- Lets a screw push a sliding plate outward to tighten a drive belt.
- Datum: top face of the sliding plate, at the end of a fixed rail tube; x outward, y sideways, z up.
- The plate, 10 mm thick, has clearance holes for two M5 × 16 screws from below, at (24, -52) and (24, -20).
- An M6 × 45 jack screw must bear on the end of the tube's 8 mm side wall, at y = -36, z = 14. A lock nut goes on the outer side.
- The plate may move 5 mm toward the tube. An axle nut starts at x = 41.
- Push: 1,000 N.
- Rain; one a year.

A nut welded to the plate would distort it and its sliding fit, so the thread sits in a separate block that is screwed on.

It is a piece of 6061 bar, 16 × 22 mm, sawn 46 mm long. The M6 thread runs through the full 16 mm, over twice its diameter, which suits a soft metal that is turned under load. It lies 14 mm up, in line with the tube's wall.

The push at that height tips the block with 14 N m. Its edge is 8 mm from the screws, so each M5 holds 14 N m / 8 mm / 2 = 875 N. They enter 6 mm into threads that are 8 mm deep, one on each side of the jack screw, so neither side lifts.

The inner face stands 16 mm from the tube and keeps 11 mm when the plate is fully in. Outside, 9 mm remain before the axle nut for the lock nut.

The part in CadQuery (millimetres):

```python
"""Jack block. Here x = 0 is the block's middle, 24 mm out from the tube's end; y and z are as in the brief."""

import cadquery as cq

PITCH = {3: 0.5, 4: 0.7, 5: 0.8, 6: 1, 8: 1.25, 10: 1.5, 12: 1.75}  # ISO 261 coarse threads
PLATE = 10
RAIL_WALL = 8
JACK_BAR = (16, 22)
JACK_AT = (-36, 32)
JACK_SCREWS = (-52, -20)


def tap(body, spots, m, depth):
    """Blind tapped holes; the tap drill goes three pitches further."""
    holes = cq.Workplane("XY").pushPoints(spots).circle(m / 2).extrude(depth)
    drills = cq.Workplane("XY").pushPoints(spots).circle((m - PITCH[m]) / 2).extrude(depth + 3 * PITCH[m])
    return body.cut(holes).cut(drills)


(w, h), (y, z) = JACK_BAR, JACK_AT
bar = (
    cq.Workplane("XY")
    .box(w, 46, h, centered=(True, True, False))
    .translate((0, y, 0))
    .cut(cq.Workplane("YZ").center(y, z - RAIL_WALL - PLATE).circle(6 / 2).extrude(w, both=True))
)
bar = tap(bar, [(0, y) for y in JACK_SCREWS], 5, 8)

result = bar
```
